A drone's camera sits in a ball-shaped head, split down the middle, that tilts from level to straight down. This is the left half. In mm from the ball's centre: x to the rear, y right, z up, with the lens looking along −x.

- Right half: meets at y 0, with two pins 1.5 across and 2 long at x 5.5, z ±6; permanently joined.
- Camera module: square body 8.6 × 8.6, x −4.3 to 0.2; lens barrel 8 across, to x −15.
- Its lead, 1.5 thick, leaves to the left along the tilt axis. The plugs on it are wider than any pivot.
- Housing: cheek at y −10, with a fork 6.2 wide for the pivot, to y −11.2.
- A servo stands 13.1 behind the axis.
- The head weighs 5 g; landings reach 5 g.

Yearly need: 30,000.

Splitting the ball along the lens lets the module be laid in sideways, and makes each half a simple ABS moulding with 1.3 mm walls. Two places need care: a lens tube 13 mm across at its end would be 2.4 to 2.8 mm thick, and posts left solid behind the pin sockets would be 3.6 mm across. Both would leave sink marks on the outside. So the tube is 10.8 mm across at its end, which leaves 1.35 to 1.7 mm. The right half's designer is asked to slim that half's tube from 13 to 10.8 mm too, or the two meet in a step of 1.1 mm.

The sockets run down to the ball's wall, 5.9 to 7.8 mm deep, and their ends follow its curve, which leaves 1.3 mm; flat ends at 6 mm would leave up to 2.6 mm. The mould's core pins for them must be keyed against turning. Where a post's side runs into the wall, it is still about 2 mm thick for a short way, and a faint mark may show there.

The ball is 24 mm across, on this side 1.1 mm clear of the servo, and cut flat at y −9.7 to leave 0.3 mm at the cheek. Ribs form a pocket round the module's square body, so it can neither turn nor slide forward; adhesive holds it. The lens tube is bored 8.1 mm and ends at x −15.3, 0.3 mm beyond the glass.

The pivot is 6 mm across, reaches y −12 and is bored 3.6 mm for the lead. Since the plugs cannot pass that bore, a slit 1.6 mm wide runs from it to the rear and to the joint face, and the lead is laid in from the side. Two sockets of 1.7 mm take the right half's pins. The load on the pivot is only about 0.25 N.

The model, in CadQuery:

```python
"""Head left."""

import math
import cadquery as cq

DRAFT = 1
BALL_R, BALL_FLAT, BALL_WALL, BARREL_R, BARREL_END, TRUNNION = 12, 9.7, 1.3, 5.4, -15.5, 6
BALL_PINS, HOLDER, SENSOR_LEAD = [(5.5, -6), (5.5, 6)], 8.6, 1.5
GEAR_Y = 12
SEAT_LEAD = 0.2


def rib(x, z, y, long, wide, to, draft=DRAFT):
    """A drafted block: long by wide at y, and growing from there to 'to'."""
    grow = 2 * abs(to - y) * math.tan(math.radians(draft))
    return (
        cq.Workplane("XZ", origin=(x, y, z))
        .rect(long, wide)
        .workplane(offset=y - to)
        .rect(long + grow, wide + grow)
        .loft(ruled=True)
    )


def along_y(x, z, y, d, to, draft=DRAFT):
    """A drafted post or core pin: d across at y, and growing from there to 'to'."""
    high = abs(to - y)
    end_r = d / 2 + high * math.tan(math.radians(draft))
    return cq.Workplane(
        obj=cq.Solid.makeCone(d / 2, end_r, high, cq.Vector(x, y, z), cq.Vector(0, to - y, 0))
    )


def ball(inset):
    return (
        cq.Workplane("XZ")
        .sphere(BALL_R - inset)
        .intersect(cq.Workplane("XY").box(40, 2 * (BALL_FLAT - inset), 40))
    )


def head_half():
    """Half of the ball head, with the lens barrel, a square pocket for the lens holder and one trunnion."""
    inside = rib(-4.9, 0, 0, 1.1, 30, -BALL_R, 0.5)
    for z in (-1, 1):
        inside = inside.union(rib(-2, z * (HOLDER / 2 + 0.65), 0, 5, 1.2, -BALL_R, 0.5))
    for x, z in BALL_PINS:
        inside = inside.union(along_y(x, z, 0, 3.6, -BALL_R))
    inside = inside.intersect(ball(BALL_WALL / 2))

    barrel = (
        cq.Workplane("XY")
        .polyline([
            (-8, 0),
            (-8, BARREL_R + 0.5),
            (BARREL_END + 0.9, BARREL_R),
            (BARREL_END + 0.2, BARREL_R - 0.7),
            (BARREL_END, 0),
        ])
        .close()
        .revolve(360, (0, 0, 0), (1, 0, 0))
    )
    trunnion = cq.Workplane("XZ", origin=(0, -5, 0)).circle(TRUNNION / 2).extrude(GEAR_Y - 5)
    return (
        ball(0)
        .union(barrel)
        .union(trunnion)
        .faces("<Y").edges().chamfer(SEAT_LEAD)
        .cut(ball(BALL_WALL))
        .intersect(cq.Workplane("XZ").box(40, 40, 20, centered=(True, True, False)))
        .union(inside)
        .cut(cq.Workplane("YZ", origin=(-10, 0, 0)).circle(4.05).extrude(7, both=True))
    )


def lead_slit():
    """From the left trunnion's bore to the joint face, so that the sensor's lead is laid in with its plugs on."""
    return rib(BALL_R / 2 + 0.5, 0, -GEAR_Y, BALL_R + 1, SENSOR_LEAD + 0.1, 0, 0.5)


def pin_sockets():
    """Sockets for the right half's pins, 1.7 across at the joint. They end on the inside of the ball's wall, so that no post is solid."""
    first, second = [along_y(x, z, -8, 1.55, 1, 0.5) for x, z in BALL_PINS]
    return first.union(second).intersect(ball(BALL_WALL))


result = (
    head_half()
    .cut(along_y(0, 0, -GEAR_Y, 3.6, -5))
    .cut(lead_slit())
    .cut(pin_sockets())
)
```
